Rear frame of a servomotor, 1,500 a year. Datum: motor's mounting face, z rearward, y up.
- Housing ends at z 65: 80 mm square, corners on 99, bore 74. Cover from z 103, bore 68.
- Bearing 32 x 10 from z 65, sliding, with a wave washer 1.6 high behind it; 183 N radial.
- Resolver, 36.8 mm across, from z 78.6; three M3 clamp screws on radius 22.5 at 90°, 230° and 340°.
- Ring board, 43 to 66.8 mm, live to z 72.4; its outer wire ends are soldered in 1.1 mm holes on radius 32. Adhesive glass tape, 15 x 0.18, 3 kV, lines the frame's bore round it from z 60. Two sockets rise on radius 24 at 30° and 150°, up to 4.4 x 9.6.
- M4 screws on 81 mm at 45°, heads at z 84.3; 3 mm dowel on 82 at 235.5°; M3 cover screws on 86 from 34.5°.
- Two connectors on top at x ±14, z 78: M2.5 on a 19.8 mm square. Leads go to the rear room.
- One M4 earth screw. IP65, 100 °C.

The outside must match the housing, so the blank is a length of thick-walled extrusion in 6063-T6, turned from both ends and then milled.

A web from z 75.5 to 83 parts the winding room from the rear room and carries both precision seats. The bearing's hub is 38 mm outside, a 3 mm wall, and runs into the web with a 1 mm radius. It leaves 2.5 mm to the board's bore, and the live ends stay 3.1 mm from the web. The outer joints come within 1.5 mm of the 68 mm wall, so the glass tape must line that wall, from z 60 to 75, before the frame goes on. Two curved windows, 12.5 wide, let the sockets through, power apart from signals.

The connectors stand right above the web. Upright lead holes of 13 mm would cut through it into the winding room, so they slant 35° to the rear.

The spigot is 73.96 mm with an O-ring groove; 1.8 mm of wall remains under that groove. Screw heads sink into 7.5 mm bores under the cover, outside the sealed room.

The model, in build123d:

```python
"""Rear shield."""

import math
from build123d import *

SLIP = 0.02  # a bought ring that slides in its seat
REGISTER_PLAY = 0.04  # a spigot under its bore, H7/g6
LEAD_IN = 0.5
EDGE = 0.3  # broken edges and seams
FLANGE_T = 10
DIAGONAL, PINWHEEL = 45, 10.5  # the tapped corner holes all lie this far round from the diagonals
M4_CLEAR = 4.5
REAR_BEARING = (12, 32, 10, 18.4, 5.95)
WAVE_H = 1.6
BODY_W = 80
BODY_CORNER_D = 99
SEAM_Z = 65
COVER_Z = 103
GROOVE_Y, GROOVE_W, GROOVE_DEPTH, GROOVE_R = 17.5, 6.5, 1.5, 0.5
TIE_PCD = 81
TIE_L = 80
TIE_GRIP = 5.7
TIE_BORE_D = 7.5
TIE_SEAT_Z = FLANGE_T - TIE_GRIP + TIE_L
DOWEL_PCD = 82
DOWEL_SLIP_D = 3.1
DOWEL_ANGLE = 180 + DIAGONAL + PINWHEEL
REAR_REGISTER_D = 74
CAVITY_D = 68
SPIGOT_L = 5.5
GLAND_DEPTH = 1.2
GLAND_W = 2
GLAND_LAND = 1
RING_LEAD_L = 1.2  # the cone that squeezes an O-ring into its bore
REAR_BEARING_Z = SEAM_Z
REAR_SEAT_END = REAR_BEARING_Z + REAR_BEARING[2] + WAVE_H
REAR_HUB_D, HUB_ROOT_R, SHAFT_WAY_D, WEB_Z, FLOOR_Z = 38, 1, 24, 75.5, 83  # the hub runs into the web with its full wall
WINDOW_R, WINDOW_W, WINDOW_FROM, WINDOW_TO = 27, 12.5, 5, 62
RESOLVER_D = 36.8
RESOLVER_CLOCK = 160
RESOLVER_Z = REAR_SEAT_END + 2
CLAMP_R = 22.5
CLAMP_ANGLES = [RESOLVER_CLOCK + turn for turn in (-70, 70, 180)]  # the resolver turns through more than a pole pair's 72 degrees between them
EARTH_R = 27
EARTH_ANGLE = -95
EARTH_M = 4
COVER_PCD = 86
CONNECTOR_X, CONNECTOR_Z = 14, 78  # cable plugs of 28 and 26 over their nuts go on side by side
LEAD_HOLE_D, LEAD_HOLE_SLANT, LEAD_HOLE_L = 13, 35, 18  # slanted to the rear, so that the leads come out behind the web
BASE_SCREWS = 19.8


def polar(r, degrees):
    return r * math.cos(math.radians(degrees)), r * math.sin(math.radians(degrees))


def ring_of(pcd, count, first):
    return [polar(pcd / 2, first + 360 * k / count) for k in range(count)]


TIES = ring_of(TIE_PCD, 4, DIAGONAL)
DOWEL = polar(DOWEL_PCD / 2, DOWEL_ANGLE)
COVER_SCREWS = ring_of(COVER_PCD, 4, DIAGONAL - PINWHEEL)
CLAMP_SCREWS = [polar(CLAMP_R, angle) for angle in CLAMP_ANGLES]
EARTH = polar(EARTH_R, EARTH_ANGLE)
BASE_HOLES = [(x * BASE_SCREWS / 2, y * BASE_SCREWS / 2) for x, y in ((-1, -1), (1, -1), (1, 1), (-1, 1))]
COVER_HOLE = (7.5, 9)
BASE_HOLE = (4.8, 5.5)
DOWEL_HOLE_DEPTH = 5


def half_section(points):
    """A half section from its (radius, z) corners, to be revolved about z."""
    with BuildSketch(Plane.XZ) as section:
        Polygon(*points, align=None)
    return section.sketch


def clipped_square(width, corner_d):
    with BuildSketch() as outline:
        Rectangle(width, width)
        Circle(corner_d / 2, mode=Mode.INTERSECT)
    return outline.sketch


def side_grooves():
    """The four grooves of the extruded outline, two in each side face."""
    with BuildSketch() as grooves:
        with GridLocations(BODY_W, 2 * GROOVE_Y, 2, 2):
            RectangleRounded(2 * GROOVE_DEPTH, GROOVE_W, GROOVE_R)
    return grooves.sketch


def spigot_profile(bore, root, tip):
    """(radius, z) from root to tip of a spigot for that bore: its O-ring gland, the land that centres it, and its lead-in."""
    r, way = (bore - REGISTER_PLAY) / 2, math.copysign(1, tip - root)
    near, far = root + way * GLAND_LAND, root + way * (GLAND_LAND + GLAND_W)
    floor = bore / 2 - GLAND_DEPTH
    return [(r, root), (r, near), (floor, near), (floor, far), (r, far), (r, tip - way * EDGE), (r - EDGE, tip)]


def blind_hole(d, depth, drill_d, drill_depth, point=140):
    """A hole from z = 0 into -z: its thread at the major diameter, then the drill's run-on and point."""
    tip = drill_depth + drill_d / 2 / math.tan(math.radians(point / 2))
    steps = [(d / 2, -depth), (drill_d / 2, -depth)] if d > drill_d else []
    with BuildPart() as hole:
        revolve(half_section([(0, 0), (d / 2, 0), *steps, (drill_d / 2, -drill_depth), (0, -tip)]), axis=Axis.Z)
    return hole.part


def facing_front(z):
    """A face at z that looks toward the shaft's end, with x and y as in the motor."""
    return lambda x, y: Location((x, y, z), (180, 0, 0))


def shield_bearing_profile():
    seat = REAR_BEARING[1] / 2  # H7: the outer ring slides, and the seat widens as it warms
    return [(seat + LEAD_IN, REAR_BEARING_Z), (seat, REAR_BEARING_Z + LEAD_IN), (seat, REAR_SEAT_END), (SHAFT_WAY_D / 2, REAR_SEAT_END)]


def shield_rear_profile():
    seat, wall = (RESOLVER_D + SLIP) / 2, CAVITY_D / 2
    return [(wall + LEAD_IN, COVER_Z), (wall, COVER_Z - RING_LEAD_L), (wall, FLOOR_Z), (seat + EDGE, FLOOR_Z), (seat, FLOOR_Z - EDGE), (seat, RESOLVER_Z), (SHAFT_WAY_D / 2, RESOLVER_Z)]


def shield_mouth_profile():
    wall, tip = CAVITY_D / 2, SEAM_Z - SPIGOT_L
    return [(wall + EDGE, tip), (wall, tip + EDGE), (wall, SEAM_Z)]


tip = SEAM_Z - SPIGOT_L
with BuildPart() as shield:
    extrude(Plane.XY.offset(SEAM_Z) * clipped_square(BODY_W, BODY_CORNER_D), amount=COVER_Z - SEAM_Z)
    chamfer(shield.edges().group_by(Axis.Z)[0], EDGE)
    extrude(side_grooves(), amount=COVER_Z, mode=Mode.SUBTRACT)
    revolve(half_section([*spigot_profile(REAR_REGISTER_D, SEAM_Z, tip), *shield_mouth_profile()]), axis=Axis.Z)
    revolve(half_section([(0, REAR_BEARING_Z), *shield_bearing_profile(), *shield_rear_profile()[::-1], (0, COVER_Z)]), axis=Axis.Z, mode=Mode.SUBTRACT)
    with BuildSketch(Plane.XZ) as room:  # for end turns and board
        with Locations((REAR_HUB_D / 2, tip)):
            Rectangle((CAVITY_D - REAR_HUB_D) / 2, WEB_Z - tip, align=Align.MIN)
        fillet(room.vertices().group_by(Axis.Y)[-1].sort_by(Axis.X)[0], HUB_ROOT_R)
    revolve(axis=Axis.Z, mode=Mode.SUBTRACT)
    with BuildSketch(Plane.XY.offset(WEB_Z)):  # one window for the power leads, one for the signal leads
        for start in (WINDOW_FROM, 180 - WINDOW_TO):
            SlotArc(Edge.make_circle(WINDOW_R, start_angle=start, end_angle=start + WINDOW_TO - WINDOW_FROM), WINDOW_W)
    extrude(amount=FLOOR_Z - WEB_Z, mode=Mode.SUBTRACT)
    with Locations(Plane.XY.offset(FLOOR_Z)):
        with Locations(*CLAMP_SCREWS):
            Hole(3 / 2, FLOOR_Z - WEB_Z)
        with Locations(EARTH):
            Hole(EARTH_M / 2, FLOOR_Z - WEB_Z)
    with Locations(Plane.XY.offset(COVER_Z)):
        with Locations(*TIES):
            CounterBoreHole(M4_CLEAR / 2, TIE_BORE_D / 2, COVER_Z - TIE_SEAT_Z)
        with Locations(*COVER_SCREWS):
            add(blind_hole(3, COVER_HOLE[0], 2.5, COVER_HOLE[1]), mode=Mode.SUBTRACT)
    with Locations(facing_front(SEAM_Z)(*DOWEL)):
        add(blind_hole(DOWEL_SLIP_D, 0, DOWEL_SLIP_D, DOWEL_HOLE_DEPTH), mode=Mode.SUBTRACT)
    with Locations(*[Location((x, BODY_W / 2, CONNECTOR_Z), (-90, 0, 0)) for x in (-CONNECTOR_X, CONNECTOR_X)]):
        with Locations(Rot(-LEAD_HOLE_SLANT, 0, 0)):
            Cylinder(LEAD_HOLE_D / 2, 2 * LEAD_HOLE_L, mode=Mode.SUBTRACT)
        with Locations(*BASE_HOLES):
            add(blind_hole(2.5, BASE_HOLE[0], 2.05, BASE_HOLE[1], 180), mode=Mode.SUBTRACT)

result = shield.part
```
